This cover closes the tray in which a bag sealer works, beside a wire at 220 C. Datum: the middle of the 188 x 276 mm bag opening, x rearward, at the tray's rim. The tray spans x −118 to 152, y −200 to 207, with 2.9 mm screws at (−97,195), (5,195), (100,195), (−45,−190), (75,−190). Hold down 6 mm rods, tops 10.5 below, ending at (120,−116), (120,182), (−99,−154), (140,−154). Steady 3 mm belt pins at (138,−120) and (−105,−174), which end 2.7 below and carry 200 N, the first toward +y, the second toward +x. Guide a bar's end, top 7.7 below, at y 161 to 163, as it slides between x −93 and 110. Above sit a film ring, 215.9 x 303.9 at its foot; at height 12.5, flap brackets screwed at (144,88.5), (144,72.5), (144,−113), (144,−129) and braces at (−108,±178); at height 6.8, sensor boards at (120,168), (126,−154), screws 22 apart. Yearly need: 60,000.

One moulding can do all these jobs if everything stands along the pull, so I make a flat plate of 2.8 mm with bosses up and down. Near the hot wire it has to be flame-retardant ABS.

The belt pins are the delicate point. They are fixed in the tray below, and each also ends in an eye here, so that the belt cannot bend it over. The pins stand 249 mm apart, and two mouldings never shrink quite alike. The eye at (−105,−174) is therefore round, 3.1 mm, and the other is a slot with 0.6 mm of slip each way along the line between them. Its flank still takes the belt's pull.

Four fingers reach down to the rod ends, and a rail leaves the bar's end 0.1 mm of play. On top, a low rim round the opening centres the film ring with 0.5 mm to spare on each side. Bosses that end 12.5 mm above the tray's rim carry the brackets and braces.

The part in CadQuery (millimetres):

```python
"""Packer cover, in the whole machine's coordinates: the brief's datum lies at (645, 0, 243.5), with the same axes."""

from math import atan2, degrees, radians, tan
import cadquery as cq

WALL = 3
MID_WALL = 2.8
DRAFT, LEAST_DRAFT = 0.7, 0.55
LEAN, LEAST_LEAN = tan(radians(DRAFT)), tan(radians(LEAST_DRAFT))
UP = (0, 0, 1)
DOWN = (0, 0, -1)
SIDES = (1, -1)
BIG, SMALL, TINY = (3.5, 2.7, 4, 7), (2.9, 2.3, 3.3, 6), (2.2, 1.7, 2.5, 4.6)
BRACE_AT = (537, 178)
HALL_PITCH = 22
MOUTH_X, MOUTH_HALF, MOUTH_R = (551, 739), 138, 16
FRAME_X = (527, 797)
FRAME_Y = (-200, 207)
DECK_Z = 243.5
DECK_TOP, DECK_BOSS_Z = DECK_Z + MID_WALL, 256
DECK_SCREWS = [(548, 195), (650, 195), (745, 195), (600, -190), (720, -190)]
BAR_Z = 230
ROD_D = 6
GATHER_Y = 140
GATHER_ROD_X = 765
GATHER_ROD_Y = (-116, 182)
GATHER_IDLER = (783, -120)
RAIL_Y = (161, 163.4)
SEAL_X = 743
SEAL_ROD_Y = -154
SEAL_ROD_X = (546, 785)
SEAL_IDLER = (540, -174)
SEAL_T = 12
IDLER_EYE, IDLER_SLIP = 3.1, 0.6  # the cover's eyes for the idlers' pins; the two mouldings may differ so much in their distance
FLAG_AT = 28
HOME_SENSORS = [(GATHER_ROD_X, GATHER_Y + FLAG_AT), (SEAL_X + FLAG_AT, SEAL_ROD_Y)]
RING_W = 14
RING_SEAT_Z = DECK_TOP + 5
DOOR_HINGE = (772, 293)
BRACKET_Y, BRACKET_T, BRACKET_HOLES, BRACKET_REACH = 100, 1.5, (13, 29), 17  # of the flap's brackets; their screws stand 17 rearward of its hinge, in reach from above


def cone(at, way, d0, d1, length):
    return cq.Solid.makeCone(d0 / 2, d1 / 2, length, cq.Vector(*at), cq.Vector(*way))


def peg(tip, way, d, length):
    """A drafted boss, d across at its tip, that grows along way to its root."""
    return cone(tip, way, d, d + 2 * length * LEAN, length)


def pilot(at, way, screw, depth):
    """The cored hole for a thread-forming screw, with its lead-in."""
    d = screw[1] + 0.05
    return cone(at, way, d, d - 2 * depth * LEAST_LEAN, depth).fuse(cone(at, way, d + 0.8, d - 0.2, 0.5))


def tub(x0, x1, y0, y1, r, z0, z1, draft=DRAFT):
    """A rounded box that has its sizes at z0 and narrows by its draft toward z1."""
    profile = cq.Sketch().rect(x1 - x0, y1 - y0)
    if r > 0:
        profile = profile.vertices().fillet(r)
    plane = cq.Plane(((x0 + x1) / 2, (y0 + y1) / 2, z0), (1, 0, 0), UP if z1 > z0 else DOWN)
    return cq.Workplane(plane).placeSketch(profile).extrude(abs(z1 - z0), taper=draft)


def mouth(t, z0, z1, draft=DRAFT):
    """The bag's mouth, t further out."""
    return tub(MOUTH_X[0] - t, MOUTH_X[1] + t, -MOUTH_HALF - t, MOUTH_HALF + t, MOUTH_R + t, z0, z1, draft)


def rod_seats():
    """Each end of a guide rod: its place, and the way along the rod toward the bar."""
    return [((GATHER_ROD_X, y), (0, s)) for y, s in zip(GATHER_ROD_Y, SIDES)] + [((x, SEAL_ROD_Y), (s, 0)) for x, s in zip(SEAL_ROD_X, SIDES)]


def at_seat(seat, shape):
    (x, y), (a, b) = seat
    return shape.rotate((0, 0, 0), (0, 0, 1), degrees(atan2(b, a))).translate((x, y, 0))


def seal_rail(z0, z1):
    """Guides the sealing bar's free end."""
    return tub(MOUTH_X[0] - 1, SEAL_X + SEAL_T + 1, *RAIL_Y, 0, z0, z1)


def bracket_screws(reach=BRACKET_REACH):
    """The screws of the flap's two brackets; both feet run toward -Y."""
    return [(DOOR_HINGE[0] + reach, y - v) for y in (BRACKET_Y + BRACKET_T, -BRACKET_Y) for v in BRACKET_HOLES]


def home_screws():
    return [(x + s * HALL_PITCH / 2, y) for x, y in HOME_SENSORS for s in SIDES]


cover = tub(*FRAME_X, *FRAME_Y, 14, DECK_Z, DECK_TOP)
cover = cover.union(mouth(RING_W + 2.4, DECK_TOP - 1, RING_SEAT_Z).cut(mouth(RING_W + 0.5, RING_SEAT_Z, DECK_TOP - 1)))  # seat of the film ring

for x, y in bracket_screws():
    cover = cover.union(peg((x, y, DECK_BOSS_Z), DOWN, SMALL[3], 11))
for s in SIDES:
    cover = cover.union(peg((BRACE_AT[0], s * BRACE_AT[1], DECK_BOSS_Z), DOWN, BIG[3], 11))
for x, y in home_screws():
    cover = cover.union(peg((x, y, DECK_TOP + 4), DOWN, TINY[3], 5))
for x, y in bracket_screws(-5):
    cover = cover.union(peg((x, y, DECK_BOSS_Z), DOWN, WALL, 11))

# fingers that keep the rods down
finger = tub(2, 4.4, -2.4, 2.4, 0, DECK_Z + 1, BAR_Z + ROD_D / 2, draft=LEAST_DRAFT)
for seat in rod_seats():
    cover = cover.union(at_seat(seat, finger))

for (x, y), d in ((GATHER_IDLER, 8), (SEAL_IDLER, 7)):
    cover = cover.union(peg((x, y, BAR_Z + 4.7), UP, d, 10))
cover = cover.union(seal_rail(DECK_Z + 1, BAR_Z + 5.9))

cover = cover.cut(mouth(0, DECK_Z, DECK_TOP, 0))
cover = cover.cut(cq.Workplane(origin=(0, 0, DECK_Z)).pushPoints(DECK_SCREWS).circle(SMALL[2] / 2).extrude(MID_WALL))
cover = cover.cut(cq.Workplane(origin=(*SEAL_IDLER, BAR_Z)).circle(IDLER_EYE / 2).extrude(DECK_Z - BAR_Z))

# the far pin's eye is a slot toward the first; its flank takes the belt's pull
belt_angle = degrees(atan2(GATHER_IDLER[1] - SEAL_IDLER[1], GATHER_IDLER[0] - SEAL_IDLER[0]))
cover = cover.cut(
    cq.Workplane(origin=(*GATHER_IDLER, BAR_Z))
    .slot2D(2 * IDLER_SLIP + IDLER_EYE, IDLER_EYE, belt_angle)
    .extrude(DECK_Z - BAR_Z)
)

for x, y in bracket_screws():
    cover = cover.cut(pilot((x, y, DECK_BOSS_Z), DOWN, SMALL, 10.5))
for s in SIDES:
    cover = cover.cut(pilot((BRACE_AT[0], s * BRACE_AT[1], DECK_BOSS_Z), DOWN, BIG, 11))
for x, y in home_screws():
    cover = cover.cut(pilot((x, y, DECK_TOP + 4), DOWN, TINY, 5.5))

result = cover
```
